To change a sealing band, the user must raise a sprung block and have it stay up. Half a turn of a small shaft should do this, worked from the front of the machine.

The shaft points forward from a 6 mm steel plate, where it turns in a 6.2 mm hole. Measure from the plate's front face. A fan lies against the plate's back, so nothing may stick out there. A 2.5 mm thick upright lies on the front face and has a slot 4.5 mm wide, open at the top, which must keep the shaft from coming out. The shaft rests on a shelf 3 mm below its axis, which ends at 42.5 mm.

A tab on the block spans 27.5 to 39.5 mm, with its underside 0.2 mm above the axis. It must rise 2.5 to 3 mm, against about 10 N of springs and 4 N of weight. The band runs at 26 to 41 mm. A push-on knob, 9 mm long, has a half-round 6 mm bore, 7 mm deep. The closed guard is 55 mm out. Annual need: 1600.

This is a piece of drawn 6 mm bar, 55 mm long, with a neck and a flat. Stainless 303 cuts easily and stands the damp.

From 25.5 mm outward half the bar is milled away, down to the axis. With the flat up, the tab hangs free by 0.2 mm, so the block can settle on the band. After half a turn the round side is up, 3 mm above the axis, and the tab has risen 2.8 mm. The round side has one radius, so the load finds no lever to turn it back.

The same flat drives the knob. The bar ends at 50 mm, so the knob starts at 43 mm, in front of the shelf and the band, and ends at 52 mm, behind the guard.

At the plate a 4 mm neck drops into the upright's slot, and the full 6 mm on both sides can't pass it. The rear end stops 1 mm short of the plate's back, since a push on the knob slides the bar back 0.5 mm, until the knob meets the shelf. A flush end would then stick out toward the fan; this one stays 0.5 mm inside. With the knob off, the bar can slide back 1 mm, until its full part meets the upright, and the end is then just flush.

Raised, the tab's 14 N acts 8 mm beyond the full bar: 112 N mm / 5.1 mm³ = 22 MPa.

The model, in FreeCAD:

```python
"""Lifting cam. Turns in the plate and lies on the shelf."""

import FreeCAD as App
import Part
from FreeCAD import Vector

CAM_D = 6
CAM_NECK = 4
CAM_NECK_L = 3.5
CAM_JOURNAL = 4.8  # ends 1 mm inside the plate's back, since a push on the knob slides the bar back
CAM_FLAT = 25.5
CAM_L = 50


def turn(z, *steps, lead):
    """Revolves (diameter, length) steps upward from z, with a lead-in chamfer at both ends."""
    points = [(0, z)]
    for d, length in steps:
        points += [(d / 2, z), (d / 2, z + length)]
        z += length
    (r0, z0), (r1, z1) = points[1], points[-1]
    points = [points[0], (r0 - lead, z0), (r0, z0 + lead), *points[2:-1], (r1, z1 - lead), (r1 - lead, z1)]
    points += [(0, z), points[0]]
    profile = Part.Face(Part.makePolygon([Vector(r, 0, h) for r, h in points]))
    return profile.revolve(Vector(0, 0, 0), Vector(0, 0, 1), 360)


part = turn(-CAM_JOURNAL - 0.2, (CAM_D, CAM_JOURNAL), (CAM_NECK, CAM_NECK_L + 0.2), (CAM_D, CAM_L - CAM_NECK_L), lead=0.4)
part = part.cut(Part.makeBox(2 * CAM_D, CAM_D, CAM_L - CAM_FLAT, Vector(-CAM_D, 0, CAM_FLAT)))

result = part
Part.show(result)
```
